A normally closed contact block has a moving bridge that a spring presses upward, toward the push button, against two fixed contacts. The installer's wires, however, are clamped at the bottom of the block. Design the terminal that joins the two levels.

Distances count from the plunger's axis, heights from the face on which the wires are clamped.
- Fixed contact: a silver rivet with a 1.3 mm shank and a head 0.6 mm high, 6 mm out. It faces down and meets the bridge at height 12.7 mm, with about 0.8 N.
- Bridge: reaches 8.1 mm out and moves down from there. The plunger reaches 2.5 mm out.
- Case: 7.4 mm wide inside, with an upright slot from 9.4 to 10.6 mm out, a roof at 14.4 mm (14.9 mm up to 8.4 mm out, for the rivet's tail) and an end stop 18.6 mm out.
- Clamp screw: M3.5, pitch 0.6 mm, from below at 14.8 mm, with a 6.8 mm washer.

It carries up to 10 A at 230 V AC, between -25 and +40 °C. Nobody will adjust the contacts. Yearly need: 420,000, two to a block.

The strip has to pass round the end of the bridge, so it is bent to a Z. An arm above the bridge carries the contact, a leg runs down the case's slot, 1.4 mm clear of the bridge, and a land at the bottom takes the screw. The arm's underside is 13.3 mm above the clamping face, which puts the 0.6 mm rivet head at the 12.7 mm asked.

The strip is brass, 7.2 × 1 mm. The bridge's 0.8 N acts 4 mm from the leg's middle: 3.2 N mm on 1.2 mm³ is under 3 MPa, so the arm keeps its place without adjustment.

Both bends have an inside radius of 1 mm, equal to the thickness, which C260 takes without cracking. A bare 1 mm strip would give the screw only 1.7 turns, so its hole is drawn into a collar and tapped over 2 mm. The collar starts 1 mm beyond the bend, so that bending does not pull the thread out of round.

A progressive die pierces, draws, taps and bends it while it hangs on a carrier strip at its side.

The model, in CadQuery:

```python
"""NC terminal. The plunger's axis is x = y = 0, and the face on which the wires are clamped lies at z = -16.4."""

import cadquery as cq

STRIP, STRIP_W, STRIP_Y, LEG_Y, SCREW_Y, LAND_Z, ARM_Z = 1, 7.2, (3.9, 18.5), 9.5, 14.8, -16.4, -3.1
TAP_D = 3.5
COLLAR_H = 1
TIP_Y = 6
TIP_SHANK = 1.3


def pierced(strip):
    """A terminal strip with its rivet hole and its drawn collar, tapped M3.5."""
    screw = cq.Workplane("XY", origin=(0, SCREW_Y, LAND_Z))
    collar = screw.circle((TAP_D + STRIP) / 2).extrude(STRIP + COLLAR_H)
    tap = screw.circle(TAP_D / 2).extrude(STRIP + COLLAR_H)
    tip = cq.Workplane("XY", origin=(0, TIP_Y, ARM_Z)).circle(TIP_SHANK / 2).extrude(STRIP)
    return strip.union(collar).cut(tap).cut(tip)


def corners(*points):
    """The strip's cross edges at the given (y, z) points."""
    first, second = (cq.selectors.NearestToPointSelector((0, y, z)) for y, z in points)
    return first + second


leg, arm, land = LEG_Y + STRIP, ARM_Z + STRIP, LAND_Z + STRIP
strip = (
    cq.Workplane("YZ")
    .polyline([
        (STRIP_Y[0], ARM_Z),
        (LEG_Y, ARM_Z),
        (LEG_Y, LAND_Z),
        (STRIP_Y[1], LAND_Z),
        (STRIP_Y[1], land),
        (leg, land),
        (leg, arm),
        (STRIP_Y[0], arm),
    ])
    .close()
    .extrude(STRIP_W / 2, both=True)
    .edges(corners((LEG_Y, ARM_Z), (leg, land)))
    .fillet(STRIP)
    .edges(corners((leg, arm), (LEG_Y, LAND_Z)))
    .fillet(2 * STRIP)
)

result = pierced(strip)
```
